A single tripod screw holds the camera on our drone, so in flight it could twist on its metal carrier. Put something between the two that grips the camera's base and does not mark it.

The carrier is 32 mm wide and runs from y = −44 to 66. The 6.35 mm screw comes up through a slot, with its centre anywhere from y = −32 to −16, or through holes at y = 1 and 27. Two M4 screw tips stand 0.6 mm proud at x = ±10, y = 14. Operators put their fingers through an opening from y = 45.5 to 62.5, which must stay free.

The screw reaches 6.2 mm above the carrier, and the camera needs about 4.5 mm of that. The pad stays on the carrier when cameras are changed, in sun and cold. One each for 200 drones a year.

Grip and weather point to EPDM rubber, which stands sun and cold and is glued to the carrier. The screw's reach limits the thickness: 6.2 − 4.5 leaves 1.7 mm, so I take 1.5 mm sheet. That is also thicker than the 0.6 mm by which the screw tips stand out.

The pad is 30 mm wide, 1 mm inside the carrier's edges, so that it does not peel where hands brush past. It starts 1 mm behind the front edge and is 84 mm long, ending at y = 41, short of the finger opening.

The slot and the two screw holes are 7.6 mm wide, which keeps rubber out of the thread even if the pad is glued on slightly off. Two 6 mm holes clear the M4 tips, so the camera rests on rubber and not on steel.

It is a flat shape, laser-cut from sheet, and needs no cutting die for 200 pieces.

CAD program (CadQuery, mm):

```python
"""Camera pad."""

import cadquery as cq

PAD_T = 1.5
TRAY_Y = 14
TRAY_SLOT_PITCH = 13
TRIPOD_SLOT = 6.6
SLIDE_W = 32
SLIDE_FRONT = -44
SLIDE_SCREWS = [(-10, TRAY_Y), (10, TRAY_Y)]
TRIPOD_HOLES = [(0, TRAY_Y - TRAY_SLOT_PITCH), (0, TRAY_Y + TRAY_SLOT_PITCH)]
TRIPOD_Y = -24
TRIPOD_TRAVEL = 16
PAD_L = 84

pad = (
    cq.Workplane("XY")
    .center(0, SLIDE_FRONT + 1 + PAD_L / 2)
    .rect(SLIDE_W - 2, PAD_L)
    .extrude(PAD_T)
    .edges("|Z")
    .fillet(3)
)
slot = (
    cq.Workplane("XY")
    .center(0, TRIPOD_Y)
    .slot2D(TRIPOD_TRAVEL + TRIPOD_SLOT + 1, TRIPOD_SLOT + 1, 90)
    .extrude(PAD_T)
)
tripod_holes = (
    cq.Workplane("XY")
    .pushPoints(TRIPOD_HOLES)
    .circle((TRIPOD_SLOT + 1) / 2)
    .extrude(PAD_T)
)
# room for the screws' tips
screw_holes = cq.Workplane("XY").pushPoints(SLIDE_SCREWS).circle(3).extrude(PAD_T)

result = pad.cut(slot).cut(tripod_holes).cut(screw_holes)
```
